In a ball launcher a crank swings the upper body over a fixed plate, and this spring is the link that gives way when someone twists the body by hand. A 5 mm crank pin moves on a circle of 10 mm radius, centred 45 mm from the pivot, and must run between two parallel guides fixed to the plate.

The plate has a round hub, 18 mm across, at the pivot, and a post 5.4 mm wide at 62 mm. Above the plate's underside, the room round the hub is from 3.5 to 9 mm. The link must stay rigid to 0.07 N·m about the pivot with a good margin. Forced 26° past that, it may pass no more than 0.4 N·m. Indoors, 30,000 a year.

Rigid in play and soft in the hand means a preloaded spring. I coil 1.5 mm wire twice round the hub and cross its legs, so that they pinch the post when spread over it. The pin runs between the legs as in a solid slot.

The coil's mean radius is 10.75 mm, which leaves 1 mm round the hub. With about 161 mm of working wire, a preload of 35° gives 49,700 × 0.61 / 161 = 188 N·mm, or 0.19 N·m: over twice the need. Another 26° raises it to 0.33 N·m. The wire then sees 32 × 330 / (π × 1.5³), about 1,000 MPa, which asks for hard-drawn spring wire.

Two turns at 1.7 mm pitch stand 4.9 mm high, inside the 5.5 mm allowed. The legs would leave the coil at different heights, so the lower one climbs 4° and they come to one level at the post. They run on to 67 mm, 5 mm past the post's middle.

CAD program (build123d, mm):

```python
"""Sweep spring. A scissor spring on the plate's hub, wound up until its crossed legs close on the post: the crank pin runs between them

It sweeps the core like a solid slot, but a hand that twists the core spreads it, and the crank never takes over 0.09 N m.

Drawn as fitted, with the pivot on the z axis and the legs toward +x, the way that SPRING_TIP_Y calls Y. z = 0 is the wire's middle at the start of the coil, 4.33 mm above the plate's underside."""

from build123d import *

CRANK_PIN_D = 5
SPRING_WIRE, SPRING_R, SPRING_TURNS, SPRING_PITCH = 1.5, 10.75, 2, 1.7
SPRING_TIP_Y = 67
SPRING_RISE = 4  # degrees; the lower leg climbs to the upper one's level, so that the pin keeps it when the core rocks on its pivot
SPRING_LEG_X = (CRANK_PIN_D + 0.2 + SPRING_WIRE) / 2

with BuildPart() as spring:
    with BuildLine() as path:
        coil = Helix(SPRING_PITCH, SPRING_TURNS * SPRING_PITCH, SPRING_R)
        for end, way, rise in ((coil @ 0, -(coil % 0), SPRING_RISE), (coil @ 1, coil % 1, 0)):
            out = Vector(1, 0, 0).rotate(Axis.Y, -rise)
            knee = TangentArc(end, end + (way + out) * SPRING_LEG_X, tangent=way) @ 1
            leg = Line(knee, knee + out * (SPRING_TIP_Y - knee.X) / out.X)
    with BuildSketch(Plane(leg @ 1, z_dir=leg % 1)):
        Circle(SPRING_WIRE / 2)
    sweep(path=path.wire(), is_frenet=True)

result = spring.part
```
